At the tail of a quadcopter, one part carries two video antennas and a tray for the satellite receiver. Measure in mm from the midline, toward the tail from the midpoint between the motors, and up from the bottom plate. It locates on 6 mm standoffs at (±19, 112), under a top plate at 39, and two 2.9 mm tapping screws come up through the plate at (±19.5, 134). The antennas, 210 mm long and 13 g each, screw on SMA sockets with 1/4-36 threads and an 8 mm hexagon. They must form a V and clear the rear propellers, which sweep 165 mm round (±221, 174.5). The tray is 41.7 mm wide and fixed by screws from both sides at (149, 6 up) and (160, 9 up); its lead comes forward into the body. Accelerations reach 61 m/s². 400 a year.

Antennas at a compound angle make this a printed part; a mould would need slides for both sockets. PA12 is tough enough for whips that get knocked.

Each socket has a 3 mm wall in a 15 mm boss, with a 6.8 mm hole. A hexagonal pocket behind it stops the socket turning while nut and antenna are tightened. The antennas lean back and up at about 39° and stand 26° apart, so they rise behind the body, between the propeller circles. Each loads its wall with at most 13 g × 61 m/s² × 0.21 m = 0.17 N m.

Two sleeves over the standoffs locate the mount, and two posts, 9 × 8 mm and 13 mm high, take the tapping screws. Behind, two 3 mm ears stand 42 mm apart and take the tray between them with 0.3 mm of play. A 12 × 15 mm opening lets the receiver's lead through.

The part in CadQuery (millimetres):

```python
"""Tail mount. X runs from the midline and Y toward the tail; Z = 0 lies 13 mm below the bottom plate's upper face, which is at ARM_Z."""

from math import cos, radians, sin
import cadquery as cq

PLATE_T = 4
ARM_T = 9
BODY_GAP = 26
BOTTOM_Z = 9
ARM_Z = BOTTOM_Z + PLATE_T
MID_Z = ARM_Z + ARM_T
DECK_Z = MID_Z + PLATE_T
TOP_Z = DECK_Z + BODY_GAP
M3_CLEAR = 3.2
TAPPING_PILOT = 2.3
PRINT_PLAY = 0.3
STANDOFF_D = 6
LONG_POSTS = [(18.5, 2), (20, 78), (19, 112)]
TAIL_HALF = 24
SLEEVE_D = 9.8
SLEEVE_BORE = STANDOFF_D + 2 * PRINT_PLAY
COVER_TOP = TOP_Z - PRINT_PLAY  # the top plate bears on the standoffs alone
TAIL_WALL, TAIL_FRONT, TAIL_BRIDGE_Z, LEAD_HOLE = 3, 119.5, 37, (12, 15)
TAIL_EAR = [(TAIL_FRONT, ARM_Z), (153, ARM_Z), (168, 20), (177, 32), (174, 39), (148, 39), (TAIL_FRONT, 45)]
TAIL_SCREWS, TAIL_EYE, TRAY_FRONT = [(149, 19), (160, 22)], (165, 32.5), 144
TAIL_FOOT, TAIL_FOOT_SIZE = (19.5, 134), (9, 8, 13)  # screwed to the bottom plate
SMA_AT, SMA_RISE, SMA_SPLAY, SMA_HOLE, SMA_WALL = (10.5, 136, 43), 40.5, 13, 6.5, 3  # SMA bulkhead: 1/4-36, in a hole of 6.5 at least
SMA_NUT = (6.35, 8, 2)
SIDES = (1, -1)


def both_sides(points):
    return [(side * x, y) for x, y in points for side in SIDES]


def block(xs, ys, zs):
    """A box between two values on each axis."""
    (x0, x1), (y0, y1), (z0, z1) = sorted(xs), sorted(ys), sorted(zs)
    return cq.Workplane("XY").box(x1 - x0, y1 - y0, z1 - z0, centered=False).translate((x0, y0, z0))


def sma_plane(side):
    """On the outer face of an antenna socket's wall, with Z along the antenna."""
    rise, splay = radians(SMA_RISE), radians(SMA_SPLAY)
    return cq.Plane(origin=(side * SMA_AT[0], *SMA_AT[1:]), xDir=(0, sin(rise), -cos(rise)),
                    normal=(side * sin(splay), cos(splay) * cos(rise), cos(splay) * sin(rise)))


inner = TAIL_HALF - TAIL_WALL
part = (
    cq.Workplane("YZ", origin=(-TAIL_HALF, 0, 0))
    .polyline(TAIL_EAR).close()
    .extrude(2 * TAIL_HALF)
    .edges("|X").filter(lambda e: e.Center().y > TRAY_FRONT)
    .fillet(3)
    .cut(block((-inner, inner), (TRAY_FRONT, 200), (0, 60)))
    .cut(block((-inner, inner), (TAIL_FRONT, TRAY_FRONT - 2), (ARM_Z, TAIL_BRIDGE_Z)))
    .cut(block((-LEAD_HOLE[0] / 2, LEAD_HOLE[0] / 2), (TRAY_FRONT - 3, TRAY_FRONT), (ARM_Z, ARM_Z + LEAD_HOLE[1])))  # for the satellite module's lead
)

for side in SIDES:
    part = part.union(cq.Workplane(sma_plane(side)).circle(7.5).extrude(-12))
for side in SIDES:
    outer_face = cq.Workplane(sma_plane(side))
    part = part.cut(outer_face.circle(6.5).extrude(30))
    part = part.cut(outer_face.circle((SMA_HOLE + PRINT_PLAY) / 2).extrude(-SMA_WALL))
    part = part.cut(outer_face.workplane(offset=-SMA_WALL - SMA_NUT[2]).circle(5.2).extrude(-20))
    # holds the socket's hexagon while nut and antenna are turned
    part = part.cut(
        outer_face.workplane(offset=-SMA_WALL)
        .polygon(6, (SMA_NUT[1] + PRINT_PLAY) / cos(radians(30)))
        .extrude(-SMA_NUT[2])
    )

posts = both_sides(LONG_POSTS[2:])
part = part.union(
    cq.Workplane("XY", origin=(0, 0, ARM_Z)).pushPoints(posts).circle(SLEEVE_D / 2).extrude(COVER_TOP - ARM_Z)
)
for x, y in posts:
    part = part.union(block((x * 0.95, x * 1.2), (y, TAIL_FRONT + 2), (ARM_Z, 43)))
part = part.cut(cq.Workplane("XY").pushPoints(posts).circle(SLEEVE_BORE / 2).extrude(TOP_Z))

feet = cq.Workplane("XY", origin=(0, 0, ARM_Z)).pushPoints(both_sides([TAIL_FOOT]))
part = part.union(feet.box(*TAIL_FOOT_SIZE, centered=(True, True, False)))
part = part.cut(feet.circle(TAPPING_PILOT / 2).extrude(TAIL_FOOT_SIZE[2]))

part = part.cut(
    cq.Workplane("YZ")
    .pushPoints(TAIL_SCREWS).circle((M3_CLEAR + PRINT_PLAY) / 2)
    .pushPoints([TAIL_EYE]).slot2D(10, 6.5)
    .extrude(TAIL_HALF, both=True)
)

result = part
```
